Three single-core 10 kV cables, 26 mm thick, come up through the floor of a substation kiosk, and a removable plate has to close the floor round them and hold their M40 glands. The 3 mm steel floor has an opening of 500 x 140 mm with four captive M6 nuts round it, on a rectangle of 530 x 170 mm; from the centre of that opening the cables stand at -200, 0 and +200 mm on the long axis, and the gland nuts below the plate measure 48 mm across flats. Clamps higher up carry the cables' weight, the load current is 2.3 A but a fault brings 12.5 kA for one second, damp air rises from the plinth, and 150 plates are needed a year.

Each core passes through its own hole, so a steel plate would form a magnetic ring round every phase. At 2.3 A that would hardly matter; at 12.5 kA the ring would be strongly magnetised. Aluminium avoids it, and 5052 also stands the damp from below without paint. The steel floor can stay as it is, because its one opening passes all three phases together.

The plate is flat, 560 x 200 x 3 mm, and laser cut. It overlaps the opening by 30 mm on every side, which leaves room for the four 6.6 mm holes over the captive nuts. One person can therefore fit it from above.

The gland holes are 40.3 mm, 0.3 over the thread. At 200 mm pitch the outer gland nuts keep at least 22 mm from the ends of the floor opening. With the cables clamped elsewhere, 3 mm is enough without folded edges.

CAD program (CadQuery, mm):

```python
"""HV gland plate."""

import cadquery as cq

PLATE = 3
HOLE_PLAY = 0.3
POLE_PITCH = 200
HV_GLAND_PLATE = (560, 200)
HV_GLAND = 40
GLAND_LAP = 30
CLEAR = {4: 4.5, 5: 5.5, 6: 6.6, 8: 9, 10: 11, 12: 13.5, 16: 17.5}


def make_hv_gland_plate():
    """Aluminium, since each phase passes by itself."""
    length, width = HV_GLAND_PLATE
    return (
        cq.Workplane("XY")
        .rect(length, width)
        .extrude(PLATE)
        .faces(">Z")
        .workplane(origin=(0, 0, PLATE))
        .rarray(length - GLAND_LAP, width - GLAND_LAP, 2, 2)
        .hole(CLEAR[6])
        .faces(">Z")
        .workplane(origin=(0, 0, PLATE))
        .rarray(POLE_PITCH, 1, 3, 1)
        .hole(HV_GLAND + HOLE_PLAY)  # gland hole M40
    )


result = make_hv_gland_plate()
```
